- The frame of a pan-tilt camera head. It turns about an upright fixed spindle and carries two arms, a worm drive and the shells; 40 a year.
- Datum: pan axis, y backward, z up from the tilt axis's height.
- Spindle: two flanged bearings, 20 × 32 × 7, flanges 35 × 1.5, lying outside z = 16 and 48.
- Arms: plates at x = ±123. M5 screws at y = -17 and 7, 4 mm dowels at y = -29 and 19, all at z = 32.
- Worm bracket: below z = 16, on the line y = 31.05. M5 screws from above at x = 31 and 48, dowels at x = ±19. Its place sets the tooth mesh.
- Shells: clamped by M4 screws at (±72, -2) and (±45, -19), on seats at z = 16 and 24. Inside, they leave x = ±133 and y = -45 to 69.
- From below: M3 screws at (-46, 0), (-56, 0) and (0, -30).
- Load: 2.5 kg, about 210 ahead of the axis; pan torque 6 N m.
- Site: a mine where methane may occur; a blow on exposed light alloy can strike a spark that lights it.

Here position matters more than strength. Bearings, arms and worm must stay true to each other, so one milled block of 6061 holds them all. The shells enclose it, so light alloy is acceptable.

The block is 32 mm high, the distance between the bearing flanges. That sets the bearings' middles 28 mm apart. The load's moment, 25 N × 0.21 m = 5.3 N m, puts about 190 N on each. One 31.98 mm bore runs right through, so both seats are cut in one pass and share an axis.

Two pockets lighten the beam, leaving an 8 mm floor as the shells' seat and 8 mm walls front and back. The ends stay solid for 19 mm, for the M5 threads and dowels. At the rear a lobe reaches y = 43 to carry the worm bracket; its dowels fix the mesh. Its screw heads sit in counterbores over 10 mm of metal.

CAD program (CadQuery, mm):

```python
"""Yoke beam."""

import math
import cadquery as cq

SIDES = (-1, 1)  # the beam's ends, -x and +x
CLEARANCE = {3: 3.4, 4: 4.5, 5: 5.5, 6: 6.6, 8: 9, 10: 11, 12: 12.5}
DOWEL_GRIP = 0.02  # the piece that holds a dowel is reamed so much under it
PITCH = {3: 0.5, 4: 0.7, 5: 0.8, 6: 1, 8: 1.25, 10: 1.5, 20: 1.5, 63: 1.5}
HEAD_BEARING = (20, 32, 7)
HEAD_SEAT = HEAD_BEARING[1] - 0.02  # N7 in aluminium
YOKE_SCREWS = [(72, -2), (45, -19)]
BEAM_Y, BEAM_Z, BEAM_LOBE, BEAM_FLOOR, BEAM_POCKET = (-36, 26), (16, 48), (-26, 66, 43), 8, ((30, 104), (-28, 18))
ARM_X = 123
BEAM_SCREW_Y = (-17, 7)
BEAM_DOWEL_Y = (-29, 19)
BEAM_MID = sum(BEAM_Z) / 2
HALL_SCREW_R = 30
STRAP_SCREW_X = (-46, -56)
WORM_CENTRES = 31.05
BASE_SCREW_X = (31, 48)
BASE_DOWEL_X = (-19, 19)
BASE_SEAT = 10


def paired(points):
    return [(s * p[0], *p[1:]) for s in SIDES for p in points]


def drill(points, d, depth, plane):
    """Cutters for holes down from the plane, with the drill's cone."""
    tip = depth + d / 2 / math.tan(math.radians(59))
    bit = (
        cq.Workplane("XZ")
        .polyline([(0, 0), (d / 2, 0), (d / 2, -depth), (0, -tip)])
        .close()
        .revolve(360, (0, 0, 0), (0, 1, 0))
    )
    return cq.Workplane(plane).pushPoints(points).eachpoint(bit.val(), True)


def tap(body, points, d, depth, plane):
    """Blind threads, with the core hole two pitches deeper."""
    thread = cq.Workplane(plane).pushPoints(points).circle(d / 2).extrude(-depth)
    core = drill(points, round(d - PITCH[d], 1), depth + 2 * PITCH[d], plane)
    return body.cut(thread).cut(core)


def beam_plan():
    (front, rear), (left, right, lobe) = BEAM_Y, BEAM_LOBE
    return [(-ARM_X, front), (ARM_X, front), (ARM_X, rear), (right + 10, rear), (right, lobe), (left, lobe), (left - 10, rear), (-ARM_X, rear)]


(low, top), (xs, ys), bore = BEAM_Z, BEAM_POCKET, HEAD_SEAT
rear, (left, right, lobe) = BEAM_Y[1], BEAM_LOBE

part = (
    cq.Workplane("XY", origin=(0, 0, top))
    .polyline(beam_plan())
    .close()
    .extrude(low - top)
)
lobe_feet = cq.selectors.BoxSelector((left - 11, rear - 1, low), (right + 11, rear + 1, top))
part = part.edges("|Z").edges(lobe_feet).fillet(10)
part = part.edges("|Z").edges(">Y").fillet(5)

pockets = (
    cq.Workplane("XY", origin=(0, 0, low + BEAM_FLOOR))
    .pushPoints(paired([(sum(xs) / 2, sum(ys) / 2)]))
    .rect(xs[1] - xs[0], ys[1] - ys[0])
    .extrude(top - low - BEAM_FLOOR)
    .edges("|Z")
    .fillet(7)
)
part = part.cut(pockets)

for s in SIDES:
    end = cq.Plane(origin=(s * ARM_X, 0, BEAM_MID), xDir=(0, 1, 0), normal=(s, 0, 0))
    part = tap(part, [(y, 0) for y in BEAM_SCREW_Y], 5, 11.5, end)
    part = part.cut(drill([(y, 0) for y in BEAM_DOWEL_Y], 4 - DOWEL_GRIP, 7.5, end))

part = (
    part.pushPoints([(0, 0)])
    .hole(bore)
    .pushPoints(paired(YOKE_SCREWS))
    .hole(CLEARANCE[4])
    .pushPoints([(x, WORM_CENTRES) for x in BASE_SCREW_X])
    .cboreHole(CLEARANCE[5], 10, top - low - BASE_SEAT)
    .pushPoints([(x, WORM_CENTRES) for x in BASE_DOWEL_X])
    .cboreHole(4 - DOWEL_GRIP, 6, top - low - BASE_SEAT)
    .pushPoints([(x, 0) for x in STRAP_SCREW_X])
    .hole(3)
)
underside = cq.Plane(origin=(0, -HALL_SCREW_R, low), xDir=(1, 0, 0), normal=(0, 0, -1))
part = tap(part, [(0, 0)], 3, 7, underside)

result = part
```
